The stitch length of an industrial sewing machine is set by moving the end of a drive link along a slotted lever. This part is the pivot that joins the two and is clamped where the operator wants it.

- The lever is 8 mm thick. Its slot is 6.3 mm wide, with end centres 24 and 52 mm from the lever's shaft.
- The link is bronze, 8 mm thick, with a 10.00 mm eye. It lies against the lever and must swing freely while the pivot is clamped.
- An M6 washer (1.6 mm) and nut (5.2 mm) are tightened from the lever's far side; the pivot has to be held from the link's side meanwhile.
- A cover stands 13.5 mm from the lever's face on the link's side.
- Load: 6 Nm on the lever, so 250 N at the inner end of the slot, reversing at each stitch.
- Oiled by can; 300 a year.

A shoulder screw does this in one piece: the shoulder clamps against the lever, and the link turns on it untouched by the nut.

The shoulder is 9.96 mm in diameter, 0.04 mm under the eye, and 8.4 mm long, which leaves the link 0.4 mm of end play. It overlaps the slot by 1.8 mm on each side to take the clamping force. The M6 thread is 16 mm long: lever, washer and nut use 14.8 mm.

A head 14 mm across and 3.5 mm high keeps the link on. Shoulder and head stand 11.9 mm from the lever, inside the cover. A screwdriver slot in the head holds the stud while the nut is turned.

The link rubs at every stitch, so the stud is turned from 16MnCr5 and its shoulder case-hardened and ground. The whole stud is blackened.

CAD program (FreeCAD, mm):

```python
"""Stitch stud."""

import FreeCAD as App
import Part
from FreeCAD import Vector

PITCH = 1
RUN = 0.04
SLOT_W = 1.2  # for a screwdriver
SHOULDER = 8.4


def thread(d, tip, shoulder):
    """The corners of a screw end, from its tip to the relief groove at its shoulder."""
    groove, root = shoulder - 1.5 * PITCH, d / 2 - 0.75 * PITCH
    return [(root, tip), (d / 2, tip + 0.75 * PITCH), (d / 2, groove), (root, groove), (root, shoulder)]


d = 10
shoulder = SHOULDER
head = 14
high = 3.5
size, tip = 6, -16

profile = [
    (0, tip),
    *thread(size, tip, 0),
    ((d - RUN) / 2, 0),
    ((d - RUN) / 2, shoulder),
    (head / 2, shoulder),
    (head / 2, shoulder + high - 0.6),
    (head / 2 - 0.6, shoulder + high),
    (0, shoulder + high),
]
wire = Part.makePolygon([Vector(x, 0, z) for x, z in profile + profile[:1]])
part = Part.Face(wire).revolve(Vector(0, 0, 0), Vector(0, 0, 1), 360)

driver_slot = Part.makeBox(30, SLOT_W, 2 * 1.5, Vector(-15, -SLOT_W / 2, shoulder + high - 1.5))

result = part.cut(driver_slot)
Part.show(result)
```
